An emergency stop on a robot's flank must be easy to hit, yet mustn't be torn off when the robot brushes a wall. It needs a recess in the side panel.

Datum: the panel's inner face, with heights outward.

- Panel: ABS, 4 mm thick, vertical, with a round opening of 80 mm. Nothing may show outside it but the recess.
- Bumper: its outer line is at 19 mm. The button must stay inside this.
- Button: for a 22.3 mm hole, with a yellow disc 60 mm across under it. Its head is 40 mm across, and its top stands 39 mm above the surface that the disc lies on.
- An open hand must be able to strike the head, and fingers must get round it to reset it.
- Rain runs down the panel; no water may stand in the recess or get behind it.
- 200 a year.

The button is 39 mm high and may stand out by at most 19 mm, so its seat must lie at least 20 mm deep. I take 22 mm, which keeps the head 2 mm inside the bumper's line.

The floor is 64 mm wide for the 60 mm disc, and the wall opens to 80 mm at the panel. That gives fingers 20 mm round the head at the mouth. It also slopes the lower side outward by some 20°, so that rain runs out.

A rim 100 mm across and 2 mm thick goes behind the panel, where it is cemented all round. This seals it and leaves no screws outside.

For 200 a year I print it in ASA, which bonds to ABS and stands sunlight. It prints on its floor, 4 mm thick. The outside widens by only about 30° from upright, so the wall needs no support.

The part in CadQuery (millimetres):

```python
"""Stop well."""

import cadquery as cq

SKIN = 4
SWITCH_HOLE = 22.3
WELL_MOUTH = 80
WELL_RIM = 100
WELL_FLOOR = 64
WELL_DEEP = 22


def turned(points):
    """A piece revolved from its half section, given as (diameter, z)."""
    return (
        cq.Workplane("XZ")
        .polyline([(d / 2, z) for d, z in points])
        .close()
        .revolve(360, (0, 0), (0, 1))
    )


def make_stop_well():
    """Its rim is cemented behind a side panel, and its wall drains outward."""
    back = -WELL_DEEP - SKIN
    return turned([
        (SWITCH_HOLE, back),
        (WELL_FLOOR + 2 * SKIN, back),
        (WELL_RIM, -2),
        (WELL_RIM, 0),
        (WELL_MOUTH, 0),
        (WELL_FLOOR, -WELL_DEEP),
        (SWITCH_HOLE, -WELL_DEEP),
    ])


result = make_stop_well()
```
